- Back wall of an open bay in a capsule's welded aft housing. It carries an antenna and a test socket. Two bays have them one way round and two are mirrored; 4 walls a year.
- Datum: the bay's centreline and the base plate's upper face. The deck lies 264 mm above that.
- Sides: ribs 8 mm thick, 15° either side of the centreline as seen from the capsule's axis. The wall's inner face stands 539 mm from that axis.
- Antenna: 0.7 kg, centred 50 mm to one side and 77 mm up, on a 2 mm ground plate. Its back has M5 threads at ±45 mm, and a 12 mm connector in the middle.
- Socket: 0.45 kg, centred 92 mm to the other side and 50 mm up. M4 × 65 screws pass its 60 mm body from outside, at ±29 mm. Its lead end is 16 mm across.
- Loads reach 9 g.

A flat plate closes the bay and ties two ribs, the base and the deck together. I cut it from 6 mm 6061-T6, which welds to the housing.

The width is taken at the inner face, where the ribs stand closest: 2 × (539 tan 15° − 4 / cos 15°) = 280.6 mm. The edges can then be cut square, and the ribs open a groove of 1.6 mm a side at the outer face for the weld. The height is the full 264 mm.

The antenna is screwed from behind through four 5.5 mm holes. The socket's screws come from outside and reach 5 mm into the wall, so those four holes are tapped M4 through the full 6 mm. Two 20 mm holes pass the connectors and their leads.

All ten holes go right through. Turned over, the same plate fits the mirrored bays, so there is one part and not two. At 9 g the antenna pulls with only 62 N.

The part in CadQuery (millimetres):

```python
"""Antenna wall."""

import math
import cadquery as cq


def cos(a):
    return math.cos(math.radians(a))


def tan(a):
    return math.tan(math.radians(a))


JOINT_Z = 1140
FOOT_T = 12
AFT_Z = (JOINT_Z + FOOT_T, 1505)
BASE_T = 10
DECK_T = 15
TILE_T = 6
HEIGHT = 1800
HOUSING_Z = (AFT_Z[1] + BASE_T, HEIGHT - TILE_T - DECK_T)
HOUSING_H = HOUSING_Z[1] - HOUSING_Z[0]
RIB_T = 8
WALL_R, WALL_T = 545, 6
WALL_HALF = (WALL_R - WALL_T) * tan(15) - RIB_T / 2 / cos(15)
ANTENNA_X = -50
ANTENNA_Z = 1592
ANTENNA_SCREW = 45
PLUG_X = 92
PLUG_Z = 1565
PLUG_SCREW = 29

CLEARANCE = {3: 3.4, 4: 4.5, 5: 5.5, 6: 6.6, 8: 9, 10: 11}

antenna = (ANTENNA_X, ANTENNA_Z - HOUSING_Z[0], WALL_T / 2)
plug = (PLUG_X, PLUG_Z - HOUSING_Z[0], WALL_T / 2)

result = (
    cq.Workplane("XY")
    .box(2 * WALL_HALF, HOUSING_H, WALL_T, centered=(True, False, True))
    # antenna: cable hole and M5 clearance holes
    .faces(">Z").workplane(origin=antenna)
    .hole(20)
    .faces(">Z").workplane(origin=antenna)
    .rarray(2 * ANTENNA_SCREW, 2 * ANTENNA_SCREW, 2, 2)
    .hole(CLEARANCE[5])
    # plug: cable hole and M4 tapped holes
    .faces(">Z").workplane(origin=plug)
    .hole(20)
    .faces(">Z").workplane(origin=plug)
    .rarray(2 * PLUG_SCREW, 2 * PLUG_SCREW, 2, 2)
    .hole(4)
)
```
